Design the support that holds a bare brass rod off the frame of a hot-wire foam cutter. The rod is 10 mm across and carries up to 58 V DC.

From the mounting face, the rod's centre lies at 24 mm. The face is either slotted aluminium profile, with a mouth 8.2 mm wide, or the end of a 14 mm round spacer. In both cases an M6 screw or stud comes out of it toward the support, with 12 mm of thread to use. The rod is pushed in endwise, must then be locked, and has to come out again for cleaning.

Stretched wires pull the rod sideways, with up to 190 N on one support. The rod gets warm, and there is foam dust about. We use 216 a year.

Phenolic laminate insulates, stays stiff when warm and takes a thread, so one turned piece is enough. It is 18 mm across, which bridges the 8.2 mm slot mouth, and 42 mm long.

The foot has an M6 thread 14 mm deep. At the foot, 190 N x 24 mm on an 18 mm section with a 6 mm bore (565 mm³) gives 8 MPa.

A 10.1 mm cross hole at 24 mm lets the rod slide in. An M6 thread from the tip meets it, and the 13 mm above the hole hides a 12 mm set screw that locks the rod. Along the surface there are 19 mm between rod and frame, so a film of dust has a long way to bridge. Inside, 5 mm of solid laminate separate the rod's hole from the thread in the foot. The outer edges are broken by 0.4 mm.

CAD program (CadQuery, mm):

```python
"""Insulator. A screw or stud goes into its foot; a set screw in its tip holds the rod."""

import cadquery as cq

LEAD_IN = 0.4
ROD_BORE = 10.1
INSULATOR_D = 18
INSULATOR_L = 42
INSULATOR_EYE = 24
INSULATOR_THREAD = 14

rod = (
    cq.Workplane("YZ", origin=(0, 0, INSULATOR_EYE))
    .circle(ROD_BORE / 2)
    .extrude(INSULATOR_D, both=True)
)

post = (
    cq.Workplane("XY")
    .circle(INSULATOR_D / 2)
    .extrude(INSULATOR_L)
    .edges("%CIRCLE")
    .chamfer(LEAD_IN)
    .faces("<Z")
    .workplane(origin=(0, 0, 0))
    .hole(6, INSULATOR_THREAD)
    .cut(rod)
    .faces(">Z")
    .workplane(origin=(0, 0, INSULATOR_L))
    .hole(6, INSULATOR_L - INSULATOR_EYE)
)

result = post
```
